- Carries the lower end of a coil spring on a shock absorber's rod.
- Datum: the top of a 9 mm flange on the rod. Above it the rod is 5 mm thick for about 9 mm, then 3 mm.
- Spring: 15 mm outside, 1.3 mm wire, 35 N with the shock absorber fully closed. It must stay centred.
- A rubber bump stop, 9 mm outside and 5 mm inside, sits on the rod above this part and presses on it with up to about 330 N in a hard landing.
- The shock absorber comes assembled, with an eye at each end. This part has to go on and come off without opening it, and must not escape in use.
- Outdoors, dust and water.
- Eight per vehicle, 240 a year.

Since the rod's ends are closed by eyes, the seat has to enter from the side. A 3.3 mm slot passes over the thin part of the rod while spring and bump stop are held up. The seat then drops onto the flange, where its 5.2 mm bore fits round the 5 mm part. That part cannot pass the slot, so the spring itself keeps the seat in place.

The spring rests on a 15 mm rim, 2 mm thick. A pilot rises 1.5 mm inside it, 12 mm across at the root and tapering to 11.2, against the spring's 12.4 mm bore.

The bump stop stands on the pilot directly above the rod's flange, so its load goes straight through in compression: 330 N over about 36 mm² is 9 MPa. Nylon carries that easily. Sintering PA12 gives slot, bore and pilot in one step, and 240 a year would not repay a mould.

The part in FreeCAD (millimetres):

```python
"""Spring seat."""

import FreeCAD as App
import Part
from FreeCAD import Vector

PLAY = 0.3  # beside printed pieces that move
SEAT_T = 2
SEAT_PILOT = 1.5


def turned(points):
    """A body of revolution through (radius, height) points."""
    corners = [Vector(r, 0, z) for r, z in points]
    face = Part.Face(Part.makePolygon(corners + corners[:1]))
    return face.revolve(Vector(0, 0, 0), Vector(0, 0, 1), 360)


def closed(profile):
    """An outer profile, closed on the axis."""
    return [(0, profile[0][1]), *profile, (0, profile[-1][1])]


retainer = turned(closed([(6.5, 0), (7.5, 1), (7.5, SEAT_T), (6, SEAT_T), (5.6, SEAT_T + SEAT_PILOT)]))
width = 3 + PLAY
retainer = retainer.cut(Part.makeCylinder(2.6, SEAT_T + SEAT_PILOT + 2, Vector(0, 0, -1)))
# The slot starts inside the hole and runs out through the rim
retainer = retainer.cut(Part.makeBox(10, width, SEAT_T + SEAT_PILOT + 2, Vector(0, -width / 2, -1)))

result = retainer.removeSplitter()
Part.show(result)
```
